When the fingers of a prosthetic hand close, something must pull the thumb in to meet them. The finger lever and the thumb lever each carry a 4 mm hardened pin; with the hand open the pins stand 32.95 mm apart. Both levers lie in one plane, and a fixed cheek runs parallel to them 3 mm away, so the connection has to work in that gap. A 100 N pinch acts on the thumb 70 mm from its pivot, while the pull on the pin has a lever of only about 11.7 mm. Each lever swings through roughly 40°. There is no upkeep inside the glove. We build 20 hands a year.

The pull is 100 × 70 / 11.7 = 600 N, and closing the hand always loads the piece in tension, so a flat straight bar is enough. I cut it from 2.5 mm hard-rolled phosphor bronze sheet, CuSn8. In the 3 mm gap that leaves 0.5 mm to share between lever and cheek.

The ends are rounded at 4 mm radius about the pins, which makes the bar 8 mm wide. Beside each eye 2 mm of metal remains, so the weakest section is 2 × 2 × 2.5 = 10 mm² and carries 60 MPa. The pin presses on its eye with the same 60 MPa. This bronze yields above 300 MPa, so the bar will neither stretch nor tear. Soft stainless 304, with a yield of about 200 MPa, would be strong enough too. But the eyes also turn on their pins, and for that yield is no measure: dry 304 galls on hardened steel well below 60 MPa, and the thumb would work loose. That is why the bar is of bronze, and its eyes are greased at assembly. Greased, it bears about 40 MPa while turning and 120 MPa at rest, and the full 60 MPa comes only once the fingers have closed on something and stand still.

The eyes are reamed to 4.03 mm after cutting, because a cut edge is too rough to turn on and play here would show as a loose thumb. They stand 32.95 mm apart.

The part in CadQuery (millimetres):

```python
"""Link."""

import math
import cadquery as cq

REAMED_LEAD = 0.3


def polar(r, angle, centre=(0, 0)):
    return centre[0] + r * math.cos(math.radians(angle)), centre[1] + r * math.sin(math.radians(angle))


LINK_THICK = 2.5  # hard-rolled phosphor bronze CuSn8; the eyes are greased at assembly
FINGER_PIVOT = (86, -8)
THUMB_PIVOT = (66, 25)
FINGER_PIN = polar(11, 161, FINGER_PIVOT)
THUMB_PIN = polar(12.5, 16, THUMB_PIVOT)
PIN_D = 4
PIN_R = 4.5
LINK_LENGTH = math.dist(FINGER_PIN, THUMB_PIN)
HOLE_D = PIN_D + 0.03
SINK_D = round(HOLE_D + 2 * REAMED_LEAD, 1)  # the lead-in of a reamed hole
LINK_WIDTH = 2 * (PIN_R - 0.5)

link = (
    cq.Workplane("XY")
    .center(LINK_LENGTH / 2, 0)
    .slot2D(LINK_LENGTH + LINK_WIDTH, LINK_WIDTH)
    .extrude(LINK_THICK)
    # both eyes are reamed from the underside
    .faces("<Z")
    .workplane(origin=(0, 0, 0))
    .pushPoints([(0, 0), (LINK_LENGTH, 0)])
    .cskHole(HOLE_D, SINK_D, 90)
)

result = link
```
